Needed: 200,000 a year of the upper guard of a ball-shaped toy drone, which should look like a soccer ball. Heights count from the middle of the ring that it stands on, radii from the ball's axis, in mm.

- The ring is 150 across. Its seat lies at 1.8, inside a face that rises to 2.8 and whose bore has a radius of 74.2.
- Ten sockets of 2.9 lie at radius 71, 20° either side of five directions 72° apart, the first toward -y. They may be filled down to -1.0. A 1.2 screw rises through each to 2.8.
- A light strip stands in an open channel just inside the face and must not climb out.
- Lit pads, 16 wide and 15 high (up to 7.5), in the five directions stay visible.
- Four 44 rotors turn at (±32, ±32), between heights 9 and 15.
- A charging plug comes straight down, 20.4 from the axis.
- The 60 g craft falls 850 mm, on any side, also in the cold.

The guard has to bend a long way and come back, so it is an impact-grade PP. It narrows from ring to pole and is moulded along that axis.

Ribs are 0.9 mm thick. The fall brings 0.060 × 9.81 × 0.85 = 0.50 J, and a dome that folds in would land on the rotors. Between latitudes 32° and 62° the ribs therefore swell inward to 1.25 mm. Whether that is enough at every angle has to be tested.

Ten legs thicken to 2.1 mm at their feet. Each has a waist about 3.2 mm wide, which gives both mould halves draft. The legs stand 15° either side of the five directions, so the pads sit in tall windows. The tips of the rotors pass at least 4.8 mm from them.

The feet lie across the strip's channel and trap it. Their 2.6 mm spigots go 2.7 mm into the sockets and take the screws in 0.85 mm pilots. The pole is open by 60 mm for the charging plug.

The part in CadQuery (millimetres):

```python
"""Upper cage."""

import math
import cadquery as cq

SCREW_D = 1.2
PP_PILOT_D = 0.85
LEAD_IN = 0.3
RING_H = 5.6
CHANNEL_H = 3.6
SECTORS = 5
SECTOR = 360 / SECTORS
CAGE_R = 74.6  # where the legs meet the band
SHOULDER_Z = RING_H / 2 + 0.1
CAGE_WALL, POLE_LAND = 0.9, 0.8  # the ribs' thickness and the flat round the pole's opening
BELT_WALL, BELT_FROM, BELT_TO = 1.25, 32, 62  # between these latitudes the upper ribs swell inward, to keep a fall off the rotors
LEG_AT = 15  # longitude from the middle of each tall window
LEG_FOOT, LEG_WAIST, LEG_TOP = 1.5, 1.25, 1.75  # half widths in degrees; the waist gives both mould halves draft
LEG_FLARE = 2  # degrees; each leg blends into its foot on the arch's side, since no mould forms a boss behind it
LEG_INNER_R, LEG_DRAFT = 72.5, 3  # the legs thicken inward toward their feet
FOOT_R, FOOT_TOP, FOOT_D = 74, 3.2, 3.8  # the feet lie on the ring's channel, behind its face
FOOT_SCREW_R, FOOT_REACH, FOOT_NECK = 71, 5, 2.1  # degrees from a leg to its screw and to the root of its lug
SPIGOT_D = 2.6


class Half:
    """A cage half, pole up. A window is the right half of its outline, as (longitude, latitude, corner radius)."""

    def __init__(self, pole, centre, spigot, hole, belt, tall, arch, hexagon, triangle):
        self.pole = pole
        self.centre = centre
        self.spigot = spigot
        self.hole = hole
        self.belt = belt
        self.tall = tall
        self.arch = arch
        self.hexagon = hexagon
        self.triangle = triangle

    @property
    def radius(self):
        return math.hypot(CAGE_R, SHOULDER_Z - self.centre)

    @property
    def opening(self):
        return math.sqrt(self.radius ** 2 - (self.pole - self.centre) ** 2) - POLE_LAND


TALL_SIDE = [LEG_AT - w for w in (LEG_FOOT, LEG_WAIST, LEG_TOP)]
ARCH_SIDE = [SECTOR / 2 - LEG_AT - w for w in (LEG_FOOT + LEG_FLARE, LEG_FOOT, LEG_WAIST, LEG_TOP)]
UPPER = Half(pole=70, centre=2, spigot=2.7, hole=PP_PILOT_D, belt=True,
             tall=[*zip(TALL_SIDE, (-4, 13, 20), (0, 0, 3.5))],
             arch=[*zip(ARCH_SIDE, (0, 3, 13, 22), (0, 4, 0, 10)), (14, 28, 25), (6, 31.5, 14)],
             hexagon=[(13, 23.5, 5), (21, 30.5, 30), (33, 37.5, 5), (26, 49, 45), (13, 59, 16)],
             triangle=[(0, 40.5, 2), (8, 52, 40), (20, 61, 3.5)])


def lean(height, degrees):
    return abs(height) * math.tan(math.radians(degrees))


def heading(longitude, latitude=0):
    a, b = math.radians(longitude), math.radians(latitude)
    return cq.Vector(math.sin(a) * math.cos(b), -math.cos(a) * math.cos(b), math.sin(b))


def around(shape, first=0):
    """One copy of the shape in each sector."""
    return cq.Workplane().newObject(
        [shape.rotate((0, 0, 0), (0, 0, 1), first + n * SECTOR) for n in range(SECTORS)])


def cage_window(half, corners):
    """The cone from the ball's centre that cuts one window, facing -y."""
    corners = corners + [(-lon, lat, r) for lon, lat, r in reversed(corners) if lon]
    latitudes = [lat for _, lat, _ in corners]
    middle = heading(0, (min(latitudes) + max(latitudes)) / 2)
    up = middle.cross(cq.Vector(1, 0, 0))
    rays = [heading(lon, lat) * (half.radius / heading(lon, lat).dot(middle)) for lon, lat, _ in corners]
    points = [cq.Vector(ray.x, ray.dot(up), 0) for ray in rays]
    outlines = []
    for size in (0.75, 1.05):
        outline = cq.Wire.makePolygon([point * size for point in points], close=True)
        for point, (_, _, radius) in zip(points, corners):
            if radius:
                corner = min(outline.Vertices(), key=lambda v: (v.Center() - point * size).Length)
                outline = outline.fillet2D(radius * size, [corner])
        plane = cq.Plane(cq.Vector(0, 0, half.centre) + middle * (half.radius * size), (1, 0, 0), middle)
        outlines.append(outline.moved(cq.Location(plane)))
    return cq.Solid.makeLoft(outlines, True)


def cage_windows(half):
    """Each kind of window, with the longitude of its first copy."""
    return [(half.tall, 0), (half.arch, SECTOR / 2), (half.hexagon, 0), (half.triangle, SECTOR / 2)]


def cage_shell(half):
    """The ball's shell, from the band's edge to the flat pole. Over the belt its inside follows a flatter arc."""
    def at(latitude, wall=CAGE_WALL):
        a, r = math.radians(latitude), half.radius - wall
        return r * math.cos(a), half.centre + r * math.sin(a)

    inner = half.radius - CAGE_WALL
    draft = math.radians(LEG_DRAFT)
    # latitudes where the inside meets the pole's opening and the legs' thickening
    top = math.degrees(math.acos(half.opening / inner))
    leg = LEG_DRAFT + math.degrees(math.acos(
        (LEG_INNER_R * math.cos(draft) + (SHOULDER_Z - half.centre) * math.sin(draft)) / inner))
    belt_wall = BELT_WALL if half.belt else CAGE_WALL
    return (
        cq.Workplane("YZ")
        .moveTo(CAGE_R, SHOULDER_Z)
        .threePointArc(at(top / 2, 0), (half.opening + POLE_LAND, half.pole))
        .lineTo(half.opening, half.pole)
        .lineTo(*at(top))
        .threePointArc(at((top + BELT_TO) / 2), at(BELT_TO))
        .threePointArc(at((BELT_FROM + BELT_TO) / 2, belt_wall), at(BELT_FROM))
        .threePointArc(at((BELT_FROM + leg) / 2), at(leg))
        .lineTo(LEG_INNER_R, SHOULDER_Z)
        .close()
        .revolve(360, (0, 0), (0, 1))
    )


def foot_lug(seat):
    """The lug that leads from a leg's flank to its screw."""
    neck, reach = [heading(LEG_AT + at) * (LEG_INNER_R + 0.6) for at in (FOOT_NECK + 0.4, FOOT_REACH)]
    circles = [(heading(LEG_AT + FOOT_REACH) * FOOT_SCREW_R, FOOT_D / 2), (neck, 0.6), (reach, 0.6)]
    # the outer tangents from each circle to the next, counterclockwise
    ends = []
    for (a, ra), (b, rb) in zip(circles, circles[1:] + circles[:1]):
        along = b - a
        angle = math.atan2(along.y, along.x) - math.acos((ra - rb) / along.Length)
        x, y = math.cos(angle), math.sin(angle)
        ends += [(a.x + ra * x, a.y + ra * y), (b.x + rb * x, b.y + rb * y)]
    return (
        cq.Workplane("XY", origin=(0, 0, seat))
        .moveTo(*ends[0])
        .lineTo(*ends[1])
        .tangentArcPoint(ends[2], relative=False)
        .lineTo(*ends[3])
        .tangentArcPoint(ends[4], relative=False)
        .lineTo(*ends[5])
        .tangentArcPoint(ends[0], relative=False)
        .close()
        .extrude(FOOT_TOP - seat)
    )


def cage_feet(half):
    """Ten feet, alike in pairs. Each lies on the ring's channel, where it traps the strip, and its spigot enters the ring."""
    start, seat, tip = LEG_AT - LEG_FOOT, CHANNEL_H / 2, CHANNEL_H / 2 - half.spigot
    screw = heading(LEG_AT + FOOT_REACH) * FOOT_SCREW_R + cq.Vector(0, 0, tip)
    spigot = cq.Workplane(obj=cq.Solid.makeCone(
        SPIGOT_D / 2 - lean(half.spigot, 1), SPIGOT_D / 2, half.spigot, pnt=screw)).edges("<Z").chamfer(LEAD_IN)
    foot = (
        cq.Workplane(cq.Plane((0, 0, 0), heading(start), heading(start - 90)))
        .polyline([(LEG_INNER_R, seat), (FOOT_R - LEAD_IN, seat), (FOOT_R, seat + LEAD_IN),
                   (FOOT_R, SHOULDER_Z), (LEG_INNER_R, SHOULDER_Z)])
        .close()
        .revolve(LEG_FOOT + FOOT_REACH, (0, 0), (0, 1))
        .union(foot_lug(seat))
        .union(spigot)
        .cut(cq.Workplane(obj=cq.Solid.makeCone(
            half.hole / 2 + 0.025, half.hole / 2 - 0.025, FOOT_TOP - tip, pnt=screw)))
    )
    if half.hole < SCREW_D:
        foot = foot.cut(cq.Workplane(obj=cq.Solid.makeCone(
            SCREW_D / 2 + 0.1, half.hole / 2, LEAD_IN, pnt=screw)))
    return around(foot.mirror("YZ", union=True).val())


half = UPPER

cage = cage_shell(half)
for corners, first in cage_windows(half):
    cage = cage.cut(around(cage_window(half, corners), first))
cage = cage.union(cage_feet(half))

result = cage
```
